- Holds a small lidar out from the right front corner of a van, looking square to the side.
- Datum: centre of the lidar's back face; x outboard, y forward, z up.
- Lidar: 58 long in y, 40 high, 20 deep, 80 g, bonded on by its back. Its 3 mm lead leaves there.
- The van's painted plastic skin lies about 65 mm inboard of the datum. It faces outward, forward and down there, its normal near (0.7, 0.55, −0.45) at the lead hole, and bends round the van's corner by over 30 degrees under the pod.
- The skin has a 12 mm lead hole, whose axis runs through (−70, 4, 4) along (0.55, 0.8, −0.2).
- The bumper's top edge is 56 mm below the datum.
- It should look like part of the body.
- Rain, car-wash jets, road shake. 50 a year.

The pod bridges a slanted, curved skin and a flat sensor face, so no two of its sides are alike. Printing makes that in one piece; resin gives a smooth surface for the body colour.

It is a shell with 3 mm walls, open toward the van. Its rim is cut to the skin's own shape with 0.15 mm for adhesive, so it sits all round and keeps water out of the lead hole behind it.

The outer end is flat and closed, as a seat for the lidar, whose upper front corner overhangs the rounded rim a little. A 12 mm hole behind the lidar's middle lets the lead through. The one in the skin lies nearly opposite, but its axis slants forward, 56 degrees off this one's, so the thin lead bends between them.

The section is 65 mm high, for the lidar's 40. Its underside is 31 mm below the datum, which leaves 25 mm over the bumper's edge. The front slopes back toward the top under a 28 mm radius. The outer rim is rounded by 4 mm.

CAD program (FreeCAD, mm):

```python
"""Corner pod right, in the van's coordinates: the datum lies at (-862, -398, 834), outboard is -x, forward is -y and up is z. It is drawn for the left side and mirrored at the end."""

import math
import FreeCAD as App
import Part
from FreeCAD import Vector

BOND = 0.15  # bond line, drawn thin and even; on the van the adhesive also takes up what the skin strays from its drawn shape
NOSE = [
    [(506, -537, 705), (768, -345, 705), (795, -212, 705)],
    [(534, -610, 761), (826, -400, 868), (850, -212, 881)],
    [(533, -618, 906), (822, -420, 1150), (852, -212, 1150)],
    [(509, -590, 1082), (789, -430, 1190), (819, -212, 1190)],
    [(524, -590, 1602), (774, -424, 1602), (790, -212, 1602)],
    [(517, -613, 1700), (792, -422, 1648), (818, -212, 1648)],
    [(517, -613, 1730), (787, -418, 1690), (813, -212, 1690)],
    [(517, -549, 1865), (782, -308, 1865), (782, 50, 1865)],
    [(425, -275, 2056), (650, -95, 2056), (650, 50, 2056)],
    [(300, -130, 2056), (450, -10, 2056), (450, 50, 2056)],
]
NOSE_CORNERS, NOSE_CREASES, NOSE_CROWN = (60, 45, 4, 0), (0, 12, 10, 14, 14, 10, 8, 10, 50, 0), 10
POD_WALL = 3
LEAD_HOLE = 12
CORNER_POD_X, CORNER_POD_ROOT, CORNER_POD_SWEEP = 862, 670, 3
CORNER_POD, CORNER_POD_RADII = [(-478, 803), (-358, 803), (-350, 868), (-406, 868)], (16, 10, 12, 28)  # its outer end, as (y, z)
CORNER_LIDAR_AT = (-398, 834)


def unit(v):
    return v / v.Length


def cornered(x, points, radii):
    """An outline of (y, z) points at x, with one radius for each corner."""
    corners = [Vector(x, y, z) for y, z in points]
    arcs = []
    for before, corner, after, radius in zip(corners[-1:] + corners[:-1], corners, corners[1:] + corners[:1], radii):
        back, on = unit(before - corner), unit(after - corner)
        half = back.getAngle(on) / 2
        leg = radius / math.tan(half)
        middle = corner + unit(back + on) * (radius / math.sin(half) - radius)
        arcs.append((corner + back * leg, middle, corner + on * leg))
    edges = []
    for arc, following in zip(arcs, arcs[1:] + arcs[:1]):
        edges.append(Part.Arc(*arc).toShape())
        edges.append(Part.LineSegment(arc[2], following[0]).toShape())
    return Part.Wire(edges)


def toward(a, b, length):
    return a + unit(b - a) * min(length, 0.45 * (b - a).Length)


def both_sides(row):
    """A row of the +x side, joined to its mirror image."""
    return [(-x, y, z) for x, y, z in reversed(row)] + list(row)


def soften(rows, creases):
    """Rounds each crease into several rows, one for every 14 degrees that it turns."""
    out = [rows[0]]
    for below, row, above, width in zip(rows, rows[1:], rows[2:], creases[1:]):
        turn = max(math.degrees((b - a).getAngle(c - b)) for a, b, c in zip(below, row, above))
        steps = max(round(turn / 14) - 1, 1)
        for t in (k / steps for k in range(steps + 1)):
            out.append([toward(b, a, width) * (1 - t) ** 2 + b * (2 * t * (1 - t)) + toward(b, c, width) * t ** 2 for a, b, c in zip(below, row, above)])
    return out + [rows[-1]]


def contour(row, corners, crowns):
    """Ends and middle of each span of a row, with its corners blended and its long sides crowned."""
    points = [row[0]]
    for j in range(1, len(row)):
        end = toward(row[j], row[j - 1], corners[j])
        points += [(points[-1] + end) / 2 + Vector(*crowns.get(j, (0, 0, 0))), end]
        if corners[j]:
            start = toward(row[j], row[j + 1], corners[j])
            points += [(end + row[j] * 2 + start) / 4, start]
    return points


def heading(ring, j):
    """The way that a contour runs at its point j."""
    if j % 2:
        return unit(ring[j + 1] - ring[j - 1])
    ways = [unit(ring[j + k] * 4 - ring[j + 2 * k] - ring[j] * 3) * k for k in (-1, 1) if 0 <= j + k < len(ring)]
    return unit(ways[0] + ways[-1])


def bezier(*poles):
    curve = Part.BezierCurve()
    curve.setPoles(list(poles))
    return curve.toShape()


def lofted(rows, corners, creases, depth, crowns):
    """A solid lofted through rows stacked along z, each face set back by depth. The last row closes it."""
    rings = [contour(row, corners, crowns) for row in soften([[Vector(*p) for p in row] for row in rows], creases)]
    wires, last = [], len(rings) - 1
    for i, ring in enumerate(rings):
        points = []
        for j, corner in enumerate(ring):
            rises = [rings[k + 1][j] - rings[k][j] for k in (i - 1, i) if 0 <= k < last]
            first, second = [unit(rise.cross(heading(ring, j))) for rise in (rises[0], rises[-1])]
            point = corner + (first + second) * (depth / (1 + first.dot(second)))
            if j in (0, len(ring) - 1):
                point = point + heading(ring, j) * (2 * depth if j else -2 * depth)
            if i == 0:
                point = point + rises[0] * ((corner.z - point.z - depth) / rises[0].z)
            points.append(point)
        spans = [bezier(a, middle * 2 - (a + b) / 2, b) for a, middle, b in zip(points[::2], points[1::2], points[2::2])]
        wires.append(Part.Wire(spans + [Part.LineSegment(points[-1], points[0]).toShape()]))
    return Part.makeLoft(wires, True, True)


def twice(sizes):
    return (*reversed(sizes), *sizes)


def nose(depth):
    return lofted([both_sides([*row, (row[2][0] + 5, 500, row[2][2])]) for row in NOSE], twice(NOSE_CORNERS), NOSE_CREASES, depth, {4: (0, -NOSE_CROWN, 0)})


def set_back(points, depth):
    """A line of (u, v) points moved to its left by depth."""
    ways = [unit(Vector(*b, 0) - Vector(*a, 0)) for a, b in zip(points, points[1:])]
    lefts = [Vector(-way.y, way.x, 0) for way in (ways[0], *ways, ways[-1])]
    moved = [Vector(*p, 0) + (a + b) * (depth / (1 + a.dot(b))) for p, a, b in zip(points, lefts, lefts[1:])]
    return [(p.x, p.y) for p in moved]


def corner_fairing(depth):
    (nose_y, nose_z), *rest = CORNER_POD
    wires = []
    for x, sweep in ((CORNER_POD_ROOT + depth, CORNER_POD_SWEEP), (CORNER_POD_X - depth, 0)):
        outline = [(nose_y - sweep, nose_z), *rest]
        points = set_back([outline[-1], *outline, outline[0]], depth)[1:-1]
        wires.append(cornered(x, points, [radius - depth for radius in CORNER_POD_RADII]))
    body = Part.makeLoft(wires, True, True)
    outer_end = [e for e in body.Edges if e.CenterOfMass.x > CORNER_POD_X - depth - 1]
    return body.makeFillet(POD_WALL + 1 - depth, outer_end)


def corner_pod():
    """A shell with a round front, which sweeps forward toward the van's skin."""
    lead_hole = Part.makeCylinder(LEAD_HOLE / 2, 28, Vector(CORNER_POD_X + 12, *CORNER_LIDAR_AT), Vector(-1, 0, 0))
    return corner_fairing(0).cut(corner_fairing(POD_WALL)).cut(nose(-BOND)).cut(lead_hole)


piece = corner_pod()

result = piece.mirror(Vector(0, 0, 0), Vector(1, 0, 0))
Part.show(result)
```
